- Job: hold a gearmotor so that its gearhead lies inside a belt pulley, and carry that pulley's inner bearing. Two per robot, 60 a year.
- Datum: outer face of the hull's side plate, measured outward along the axle.
- Side plate: bore 42.2, with an O-ring of 46 x 1.5 in a groove round it. M3 threads at ±24 lengthwise and ±19 in height from the axle.
- Gearhead: 42 across, front face at 30, pilot 28 x 2, four M4 threads on a 35 circle, shaft 14 across where it leaves.
- Bearing: 50 x 65 x 7, from 4 to 11. The shaft locates the pulley, so this bearing must not.
- Pulley: inner face at 3.5; its hub turns from 38 outward.
- Loads: 17 N m of motor reaction, about 300 N radially on the bearing.
- Wet outside; the hull must stay dry.

Everything here is concentric, so the tube is turned from 6061 and only its screw holes are drilled afterwards.

The flange is 70 across and 2.5 thick, which leaves 1 mm to the turning pulley. Its four M3 screws are therefore countersunk. At 30.6 mm from the axle each takes 17/0.0306/4 = 139 N of the motor's reaction. The flange also closes the O-ring's groove.

The bearing seat is 8.5 long for a 7 wide ring, with 0.5 mm behind it. The ring must float, so that shaft and bearing cannot fight over the pulley's position. The ring's bore is 49.988 to 50.000, so on a seat of 50.00 it could bind by 0.012. The seat is therefore turned to 49.94 to 49.96. That leaves a play of at least 0.028, of which aluminium in a steel ring takes 0.023 when both are 40 K warmer.

Beyond the seat the tube drops to 46 across, leaving a wall of 1.9 round the gearhead. The end is 7 thick: inside it centres the gearhead's pilot, outside it holds a 14 x 22 lip seal. Four countersunk M4 pull the gearhead on from outside and lie flush with the end face, 1 mm from the hub. Their holes lead round the lip seal into the hull, so their heads are bedded in sealant. The flange's M3 threads go right through the side plate, outside the O-ring; thread locker seals them.

The part in FreeCAD (millimetres):

```python
"""Motor tube."""

import math
import FreeCAD as App
import Part
from FreeCAD import Vector

CLEARANCE = {2: 2.4, 2.5: 2.9, 3: 3.4, 4: 4.5, 5: 5.5, 6: 6.6}
COUNTERSUNK_HEAD = 2.24  # ISO 10642, in diameters
LEAD_IN = 0.4
GEAR_FACE_Y = 135
GEAR_PILOT = 28
GEAR_PCD = 35
GEAR_BORE = 42.2
SHAFT_SEAL_D = 22
TUBE_FLANGE_D, TUBE_FLANGE_T, TUBE_END_T = 70, 2.5, 7
TUBE_SCREWS = [(x, z) for x in (-24, 24) for z in (-19, 19)]
TUBE_BEARING = (50, 65, 7)
SEAT_PLAY = 0.05  # the bearing's seat is turned to 49.94 to 49.96
INBOARD_BEARING_Y = 109
HALF = 105


def polar(r, degrees):
    return r * math.cos(math.radians(degrees)), r * math.sin(math.radians(degrees))


def bolt_circle(d, count=4, start=45):
    return [polar(d / 2, start + 360 * k / count) for k in range(count)]


def half_section(*corners):
    """The half section of a round piece through (r, z); a third number chamfers that corner."""
    points = []
    for before, (r, z, *edge), after in zip(corners[-1:] + corners[:-1], corners, corners[1:] + corners[:1]):
        here = Vector(r, 0, z)
        if edge:
            for other in (before, after):
                points.append(here + (Vector(other[0], 0, other[1]) - here).normalize() * edge[0])
        else:
            points.append(here)
    return Part.Face(Part.makePolygon(points + points[:1]))


def turned(*corners):
    return half_section(*corners).revolve(Vector(0, 0, 0), Vector(0, 0, 1), 360)


def countersunk(d, depth):
    head, hole = COUNTERSUNK_HEAD * d / 2, CLEARANCE[d] / 2
    return turned((0, 0), (head, 0), (hole, hole - head), (hole, -depth), (0, -depth))


def make_motor_tube():
    """Carries gearmotor and drive pulley; z runs outward from the side plate."""
    seat, shoulder, face = (TUBE_BEARING[0] - SEAT_PLAY) / 2, INBOARD_BEARING_Y - HALF - 0.5, GEAR_FACE_Y - HALF  # the bearing floats: the shaft locates the pulley
    end, seal = face + TUBE_END_T, SHAFT_SEAL_D / 2
    tube = turned((GEAR_BORE / 2, 0, LEAD_IN), (TUBE_FLANGE_D / 2, 0, LEAD_IN), (TUBE_FLANGE_D / 2, TUBE_FLANGE_T, LEAD_IN), (seat + 1.5, TUBE_FLANGE_T),
                  (seat + 1.5, shoulder), (seat, shoulder), (seat, shoulder + 8.5, LEAD_IN), (23, shoulder + 8.5), (23, end, LEAD_IN), (seal, end, LEAD_IN),
                  (seal, face + 2.2), (GEAR_PILOT / 2 + 0.05, face + 2.2), (GEAR_PILOT / 2 + 0.05, face, LEAD_IN), (GEAR_BORE / 2, face))
    flange_screw = countersunk(3, TUBE_FLANGE_T)
    holes = [flange_screw.translated(Vector(x, y, TUBE_FLANGE_T)) for x, y in TUBE_SCREWS]
    gear_screw = countersunk(4, TUBE_END_T)
    holes += [gear_screw.translated(Vector(x, y, end)) for x, y in bolt_circle(GEAR_PCD)]
    return tube.cut(holes)


result = make_motor_tube()
Part.show(result)
```
